This open-fronted housing encloses the air valves on a manipulator's mast. The valves sit on a plate 380 mm square and 8 mm thick; with their tubes they rise about 145 mm from the housing's back. Four M8 screws at ±160 (toward A and C) and ±175 mm from the back's middle come through two mast rails and the back into that plate.

Call the walls A to D, anticlockwise from the front. Places run anticlockwise from each wall's middle, heights from the back. Grommet holes, 115 mm high: A, 16 mm at -140 and -110, 22 at 60, 10 at 20, 90, 110 and 130; B, 16 at -140; C, 10 at 20. C also takes the conduit, 32 at -135, 27 high, and three 22.5 mm knobs at 80, 120 and 160, 122 high. Exhaust air must escape. A lipped cover closes the front. Indoors, dusty; 150 a year.

The valve plate is screwed straight through the back to the rails, so the housing carries little but itself. That allows 1.2 mm DC01, laser-cut with all its holes in the flat, then folded and painted.

It is one tray, 400 mm square and 170 mm deep. The square leaves about 9 mm round the valve plate, and the depth clears the tubes by some 25 mm. The four walls fold up from the back with an inside radius of one sheet thickness. The corners stay open, which saves welding and grinding; the cover's lips hold the walls at the front.

The back has four 9 mm holes for the M8 screws. Walls A and C have two 3.2 mm pilot holes each, for tapping screws through the cover's lips. Three 10 mm holes in wall D, 60 mm up, let out the exhaust air.

The part in FreeCAD (millimetres):

```python
"""Cabinet."""

import math

import FreeCAD as App
import Part
from FreeCAD import Vector

CLEAR = {4: 4.5, 5: 5.5, 6: 6.6, 8: 9, 10: 11, 12: 13.5, 16: 17.5, 20: 21}
MAIN_TUBE = 12
LIFT_TUBE = 16
BRAKE_TUBE = 6
SIGNAL_TUBE = 4
HOSE_HOLE = 16
LIFT_HOLE = 22
SIGNAL_HOLE = 10
TRUNK_HOLE = 32
CABINET = (400, 400, 170)
CABINET_T = 1.2
CABINET_SCREWS = (160, 175)
COVER_SCREWS = (120, 15)
COVER_TOP = CABINET[2] + 2 * CABINET_T
VALVE_PLATE_T = 8
HOSE_LEVEL = 115
BUTTON_HOLE = 22.5
TRUNK_SIGNALS = ("ready", "run", "free", "light", "load", "setting", "vacuum_a", "vacuum_b", "bare")
BOX_SIGNALS = ("setting", "vacuum_a", "vacuum_b", "bare", "air", "grip", "release")


def signals(first, pitch, *names):
    return {name: (first + k * pitch, SIGNAL_TUBE) for k, name in enumerate(names)}


LOGIC = (44, 22, 26, signals(-14, 14, "a", "out", "b"))
SENSOR = (56, 26, 30, signals(-18, 18, "sense", "in", "out"))
VALVES = {
    "Air manifold": (150, 30, 30, {"in": (60, MAIN_TUBE), "booster": (34, MAIN_TUBE), "trunk": (8, 8), "brakes": (-16, BRAKE_TUBE), **signals(-58, 20, "monitor", "empty")}),
    "Cabinet connector": (172, 36, 36, {**signals(-76, 12, *TRUNK_SIGNALS), "brakes_off": (37, BRAKE_TUBE), "brakes_on": (54, BRAKE_TUBE), "supply": (74, 8)}),
    "Pressure regulator": (76, 50, 35, signals(-28, 56, "out", "in")),
    "Booster": (100, 60, 45, {"pilot": (-36, SIGNAL_TUBE), "in": (0, MAIN_TUBE), "out": (30, LIFT_TUBE)}),
    "Creep valve": (90, 40, 35, {"pilot": (-36, SIGNAL_TUBE), "in": (-12, LIFT_TUBE), "out": (18, LIFT_TUBE)}),
    "Selector valve": (70, 26, 30, signals(-27, 18, "pilot", "off", "on", "out")),
    "Differential valve": (70, 26, 30, signals(-27, 18, "reference", "sense", "in", "out")),
    "Sensing valve": SENSOR, "Supply sensor": SENSOR, "Vacuum sensor": SENSOR,
    "Loss sensor": (44, 22, 26, signals(-14, 14, "sense", "in", "out")),
    "Pulse valve": (44, 22, 30, signals(-12, 24, "in", "out")),
    "AND element": LOGIC, "OR element": LOGIC, "NOT element": LOGIC,
    "Whistle": (26, 22, 40, signals(0, 0, "in")),
    "Brake check valve": (50, 22, 22, {"in": (-15, BRAKE_TUBE), "out": (15, BRAKE_TUBE)}),
    "Brake valve": (110, 30, 30, {"pilot": (-45, SIGNAL_TUBE), "in": (-29, BRAKE_TUBE), "off": (-13, BRAKE_TUBE), "on": (3, BRAKE_TUBE), "slew_off": (22, 8), "slew_on": (44, 8)}),
    "Box connector": (112, 36, 36, {**signals(-48, 12, *BOX_SIGNALS), "supply": (44, 8)}),
    "Box manifold": (80, 22, 22, {"a": (-31, 8), "b": (-14, 8), **signals(2, 13, "air", "setting"), "in": (31, 8)}),
    "Ejector": (100, 26, 40, {**signals(-44, 12, "grip", "release"), "cups": (-16, 8), "reservoir": (2, 8), "in": (20, 8), "gauge": (38, SIGNAL_TUBE)}),
    "Vacuum reservoir": (95, 95, 100, {"in": (0, 8)}),
}
CABINET_VALVES = {
    "manifold": ("Air manifold", 80, 135), "trunk": ("Cabinet connector", -86, 135),
    "empty": ("Pressure regulator", -130, 60), "booster": ("Booster", -36, 60), "pulse": ("Pulse valve", 45, 60), "creep": ("Creep valve", 120, 60),
    "balance": ("Selector valve", -148, -15), "taken": ("Differential valve", -72, -15), "light": ("Differential valve", 4, -15), "idle": ("NOT element", 68, -15), "float": ("Selector valve", 132, -15),
    "both": ("AND element", -160, -70), "either": ("OR element", -105, -70), "latch": ("Selector valve", -35, -70), "loaded": ("AND element", 40, -70), "warning": ("NOT element", 102, -70), "whistle": ("Whistle", 160, -70),
    "plant": ("Supply sensor", -155, -130), "monitor": ("Sensing valve", -92, -130), "check": ("Brake check valve", -30, -130), "brakes": ("Brake valve", 80, -130), "alarm": ("OR element", 162, -130),
}
VENT_KNOBS, VENT_KNOB_LEVEL = {"lower_vent": 80, "tank_vent": 120, "brake_vent": 160}, 122  # hand valves in the cabinet's wall, on the arm's side
SOCKET_LEVEL = VALVE_PLATE_T + VALVES["Cabinet connector"][2] / 2
SIGNAL_WAYS = {"run": (0, 20), "sense": (0, 110), "bleed": (0, 130), "dump": (0, 90), "plant": (180, 20)}
CABINET_WAYS = {
    "supply": (90, -140, HOSE_LEVEL, HOSE_HOLE), "slew_off": (0, -110, HOSE_LEVEL, HOSE_HOLE), "slew_on": (0, -140, HOSE_LEVEL, HOSE_HOLE), "lift": (0, CABINET_VALVES["creep"][2], HOSE_LEVEL, LIFT_HOLE),
    "trunk": (180, -CABINET_VALVES["trunk"][2], CABINET_T + SOCKET_LEVEL, TRUNK_HOLE), **{label: (wall, along, HOSE_LEVEL, SIGNAL_HOLE) for label, (wall, along) in SIGNAL_WAYS.items()},
}
CABINET_HOLES = [*CABINET_WAYS.values(), *[(180, along, VENT_KNOB_LEVEL, BUTTON_HOLE) for along in VENT_KNOBS.values()],
                 *[(270, along, 60, 10) for along in (100, 125, 150)]]  # the last three let exhaust air and the whistle's sound out
CABINET_PILOTS = [(a, s * COVER_SCREWS[0], COVER_TOP - COVER_SCREWS[1], 3.2) for a in (0, 180) for s in (-1, 1)]


def corners(wide, long):
    return [(x * wide / 2, y * long / 2) for x in (-1, 1) for y in (-1, 1)]


def bent_strip(x, y, high, t):
    """Section of a sheet bent square from x up to a wall, with an inside radius of one thickness."""
    def point(across, z):
        return Vector(x + across, y, z)

    def bend(r):
        return Part.Arc(point(0, 2 * t - r), point(r * math.sin(math.pi / 4), 2 * t - r * math.cos(math.pi / 4)), point(r, 2 * t)).toShape()

    return Part.Face(Part.Wire([
        bend(2 * t),
        Part.makeLine(point(2 * t, 2 * t), point(2 * t, high)),
        Part.makeLine(point(2 * t, high), point(t, high)),
        Part.makeLine(point(t, high), point(t, 2 * t)),
        bend(t),
        Part.makeLine(point(0, t), point(0, 0)),
    ]))


CABINET_FIXINGS = corners(2 * CABINET_SCREWS[0], 2 * CABINET_SCREWS[1])
side = CABINET[0]
deep = CABINET[2]
t = CABINET_T
wall_holes = CABINET_HOLES + CABINET_PILOTS
back_holes = [(x, y, CLEAR[8]) for x, y in CABINET_FIXINGS]
origin, up = Vector(0, 0, 0), Vector(0, 0, 1)

flat = side - 4 * t
base = Part.makeBox(flat, flat, t, Vector(-flat / 2, -flat / 2, 0))
wall = bent_strip(flat / 2, -flat / 2, deep, t).extrude(Vector(0, flat, 0))
folded = base.multiFuse([wall.rotated(origin, up, turn) for turn in (0, 90, 180, 270)]).removeSplitter()

holes = []
for turn, along, z, d in wall_holes:
    hole = Part.makeCylinder(d / 2, 4 * t, Vector(side / 2 - 2 * t, along, z), Vector(1, 0, 0))
    holes.append(hole.rotated(origin, up, turn))
for x, y, d in back_holes:
    holes.append(Part.makeCylinder(d / 2, 3 * t, Vector(x, y, -t)))

result = folded.cut(holes)
Part.show(result)
```
